Six motor leads leave an oil-filled drum through a hollow shaft, where liquid resin is later poured round them. Something has to hold the leads apart and stop the resin running down the shaft while it sets.

- Shaft pocket: 12 mm across and 19 mm deep, open at the shaft's end. At its floor the bore narrows to 11 mm.
- Leads: six, each 1.7 mm over the insulation, threaded through before the part is pushed in.
- At least 1 mm of resin must fit between neighbouring leads, and at least 12 mm of depth must remain for it.
- The shaft stands upright during pouring.
- Oil on the inner side may pass 100 °C.
- One per motor, 1,000 motors a year.

A rubber plug seals the pocket and the leads at once, with no clamp. It is 13 mm across for a 12 mm pocket, so it is squeezed by 8 per cent, and it rests on the ledge where the bore narrows. The holes are 1.5 mm for 1.7 mm leads.

The six holes lie evenly on a 3.2 mm radius. Neighbouring holes are then 3.2 mm apart between centres, and 2.5 mm of rubber is left outside each hole. In the pocket the squeeze draws the leads in to about 3 mm apart, which leaves 1.3 mm for resin between them.

The plug is moulded 5 mm long (`LEAD_SEAL_L`), because rubber keeps its volume when squeezed. Its 606 mm³ must fit the 99.5 mm² that the six leads leave in the pocket, so it grows to about 6.1 mm and leaves 12.9 mm for resin. A 6 mm plug would grow to about 7.3 mm and leave 11.7 mm, 0.3 mm too little. A 0.5 mm chamfer on the inner end helps it start.

I choose FKM because it stands hot oil. The plug is pressed in a simple two-part mould that parts at the outer face, where the edge is square and needs no chamfer.

CAD program (build123d, mm):

```python
"""Lead seal."""

from math import cos, radians, sin
from build123d import *

EDGE = 0.5
LEAD_HOLE = 1.5
LEAD_R = 3.2
LEAD_ANGLES = (150, 210, 270, 330, 30, 90)
LEAD_SEAL_D = 13
LEAD_SEAL_L = 5  # as moulded; squeezed into the pocket, it grows to 6.1


def polar(r, angle):
    return r * cos(radians(angle)), r * sin(radians(angle))


def circle_of(r, angles):
    return [polar(r, a) for a in angles]


def outline(z, *steps, inside=False):
    """A turned outline as (radius, z) points: steps of (diameter, end[, chamfer]) from z on, with each standing edge chamfered."""
    out, beyond = (-1, 1000) if inside else (1, 0)
    sizes, points = [beyond, *(step[0] for step in steps), beyond], []
    for before, after, (d, end, *edge) in zip(sizes, sizes[2:], steps):
        edge, = edge or [EDGE]
        first, last = (min(edge, max(out * (d - other) / 2, 0)) for other in (before, after))
        points += [(d / 2 - out * first, z), (d / 2, z + edge * (first > 0)), (d / 2, end - edge * (last > 0)), (d / 2 - out * last, end)]
        z = end
    return list(dict.fromkeys((round(r, 4), round(z, 4)) for r, z in points))


def turned(outside, inside=None, mode=Mode.ADD):
    """Revolves the section between two outlines, or between one and the axis."""
    with BuildSketch(Plane.XZ) as section:
        Polygon(*outside, *reversed(inside or [(0, outside[0][1]), (0, outside[-1][1])]), align=None)
    revolve(section.sketch, Axis.Z, mode=mode)


def holes(places, d, z, depth):
    """Holes from the face at z; a negative depth goes down."""
    with Locations(*[(x, y, z + depth / 2) for x, y in places]):
        Cylinder(d / 2, abs(depth), mode=Mode.SUBTRACT)


with BuildPart() as seal:
    turned(outline(0, (LEAD_SEAL_D, LEAD_SEAL_L - 1), (LEAD_SEAL_D, LEAD_SEAL_L, 0)))
    holes(circle_of(LEAD_R, LEAD_ANGLES), LEAD_HOLE, 0, LEAD_SEAL_L)

result = seal.part
```
